On a lifting arm the load fork can be exchanged. Its crossbar is a 40 mm square tube with 6 mm corner radii. It lies against a seat plate on the arm, where two dowels locate it and carry the weight. We need the counterpart that presses it home from the front.

The seat has four M8 threads, 70 mm to each side of the middle along the crossbar and 30 mm above and below its centre line. The loaded fork hangs forward and tries to roll the crossbar out of its seat with about 270 N·m. The user changes forks with a hex key. One per machine, 120 a year.

A flat plate is enough, because the tube's front face is flat and the dowels already hold position. It is laser-cut from 12 mm S235 and painted.

The tube's flat is only 28 mm high, so 270 N·m presses its upper edge against the plate with 9.6 kN. The upper screws take 44/60 of that, 7.1 kN. They sit 16 mm above the edge and 12.5 mm from the plate's ends, so each bends only about 2 × 16 + 0.625 × 12.5 + 12.5 = 52 mm of its length, not half of the 165. 7,100 × 16 = 114 N·m, over 104 × 12² / 6 = 2,500 mm³, is 46 MPa. Tightening counts for more, and S235 yields at 235. A hex key does not limit the torque: the usual 25 N·m on an M8 of class 8.8 gives about 17 kN a screw. That would be 490 MPa in an 8 mm plate and 314 in a 10 mm one, so a normal tightening could bend either for good. In 12 mm it is 218. If the user pulls harder, the plate's surface begins to yield at 17 × 235 / 218 = 18 kN, and the plate can keep a slight bow. It won't fold, because that takes 235 × 52 × 12² / 4 / 16 = 27 kN and the screw yields at about 23. The arm's designer is asked for screws of 65 mm instead of 60, so that they reach right through the seat's threads. The model doesn't include the screws.

At 165 × 85 mm the plate reaches 12.5 mm past each hole centre. The holes are 9 mm, so the screws pass freely into the seat's threads, and all four are reached from the front.

The model, in build123d:

```python
"""Fork clamp."""

from build123d import *

CLEAR = {4: 4.5, 5: 5.5, 6: 6.6, 8: 9, 10: 11, 16: 18}
BASE_CORNER = 5
CLAMP_W = 165
CLAMP_H = 85
CLAMP_FRONT_T = 12  # a normal tightening of the screws would bend 8 or 10 for good
CLAMP_SCREW = (70, 30)
CORNERS = [(1, 1), (-1, 1), (-1, -1), (1, -1)]


def corners(x, y):
    return [(sx * x, sy * y) for sx, sy in CORNERS]


width = CLAMP_W
height = CLAMP_H
thickness = CLAMP_FRONT_T
screws = CLAMP_SCREW
hole_d = CLEAR[8]
vent = 0

with BuildPart() as part:
    with BuildSketch():
        RectangleRounded(width, height, BASE_CORNER)
    extrude(amount=thickness)
    with Locations(*corners(*screws)):
        Hole(hole_d / 2)
    if vent:
        Hole(vent / 2)

result = part.part
```
